To save a third shaft in a small gearbox, one intermediate gear turns freely on the output shaft, about 1,000 rpm faster than the shaft itself. Heights are along that shaft, zero at the motor's axis.

- Shaft: moulded in nylon, tapering evenly from 5.51 mm diameter at −7.5 to 5.75 mm at +5.1. The gears are greased at assembly.
- Driven by an acetal pinion: 12 teeth, module 0.5, shift +0.3, from −6.5 to −4.3 mm, 12 mm away. Reduction 3:1.
- Drives an acetal wheel: 32 teeth, module 0.5, shift −0.5, from 3.4 to 5.0 mm, also 12 mm away. Reduction 2:1.
- Above the driving pinion is a disc of 6.85 mm radius with teeth up to −1.8 mm.
- End stops at −7.7 and +5.3 mm.
- Torque: up to 20 mN·m at a stall.

2,000 are needed a year.

The ratios fix 36 teeth on the wheel and 16 on the pinion. I mould both in nylon, since both mates are acetal. The shaft is nylon too, and nylon wears on nylon when dry, so the bore must be greased as well as the teeth.

The bore follows the shaft's taper with 0.1 mm clearance all round. The taper that lets the core pin out therefore costs no looseness.

The wheel is 1.6 mm wide and lies wholly within its driver's face. Between wheel and pinion runs a plain collar of about 4.8 mm radius, which passes the neighbouring disc by over 0.3 mm. The pinion's teeth run from −1.8 to 5.1 mm and cover the driven wheel.

At 20 mN·m the pinion's 4 mm pitch radius gives 5 N. Over 1.6 mm of face, with a form factor near 0.35, that is about 18 MPa. The thin place is the ring under the pinion's teeth, about 0.5 mm at the top. The gear stops 0.2 mm short of each end stop.

The part in build123d (millimetres):

```python
"""Idler gear. Turns loose on the output shaft."""

from math import acos, cos, pi, radians, sin, tan
from build123d import *

DRAFT = 0.6
SHAFT_DRAFT = 0.55
CASE_HALF = 9.4
CASE_WALL = 1.2
CASE_ROOM = CASE_HALF - CASE_WALL
SHAFT_D = 5.4
SHAFT_SHOULDER = 10.9
RUN = 0.2
MODULE, PRESSURE_ANGLE, BACKLASH = 0.5, 20, 0.05
WHEEL = (36, -0.3, 1.3, 1.3)
IDLER_PINION = (16, 0.5, 1, 1.5)
CROWN_TIP = -1.8
IDLER_WHEEL_Z = (-6.3, -4.7)
IDLER_SLEEVE_R = 4.75
IDLER_FOOT = -7.5
IDLER_TOP = 5.1
UP = (Align.CENTER, Align.CENTER, Align.MIN)


def polar(r, angle):
    return r * cos(angle), r * sin(angle)


def teeth(gear, gap_first=False):
    """Involute outline with a tooth on +x, or a gap."""
    count, shift, addendum, dedendum = gear
    pitch_r, angle = MODULE * count / 2, radians(PRESSURE_ANGLE)
    base, root, tip = pitch_r * cos(angle), pitch_r + MODULE * (shift - dedendum), pitch_r + MODULE * (shift + addendum)
    thickness = MODULE * (pi / 2 + 2 * shift * tan(angle)) - BACKLASH

    def half(r):
        roll = acos(min(base / r, 1))
        return thickness / (2 * pitch_r) + tan(angle) - angle - tan(roll) + roll

    radii = (root, (root + tip) / 2, tip)
    with BuildSketch(mode=Mode.PRIVATE) as outline:
        with BuildLine():
            for k in range(count):
                at = 2 * pi * (k + gap_first / 2) / count
                rise = [polar(r, at - half(r)) for r in radii]
                fall = [polar(r, at + half(r)) for r in reversed(radii)]
                ThreePointArc(*rise)
                Line(rise[-1], fall[0])
                ThreePointArc(*fall)
                Line(fall[-1], polar(root, at + 2 * pi / count - half(root)))
        make_face()
    return outline.sketch


def journal_r(z):
    """The output shaft's radius at height z."""
    return SHAFT_D / 2 + 0.02 + (z + SHAFT_SHOULDER) * tan(radians(SHAFT_DRAFT))


low, high = IDLER_WHEEL_Z
with BuildPart() as gear:
    extrude(Pos(0, 0, low) * teeth(WHEEL), amount=high - low)
    with Locations((0, 0, IDLER_FOOT)):
        Cylinder(IDLER_SLEEVE_R, low - IDLER_FOOT, align=UP)
    with BuildSketch(Plane.XY.offset(high)):
        Circle(IDLER_SLEEVE_R + 0.04)
    extrude(amount=CROWN_TIP - high, taper=DRAFT)
    extrude(Pos(0, 0, CROWN_TIP) * teeth(IDLER_PINION), amount=IDLER_TOP - CROWN_TIP)
    with BuildSketch(Plane.XY.offset(IDLER_TOP)):
        Circle(journal_r(IDLER_TOP) + RUN / 2)
    extrude(amount=-IDLER_TOP - CASE_ROOM, taper=SHAFT_DRAFT, mode=Mode.SUBTRACT)

result = gear.part
```
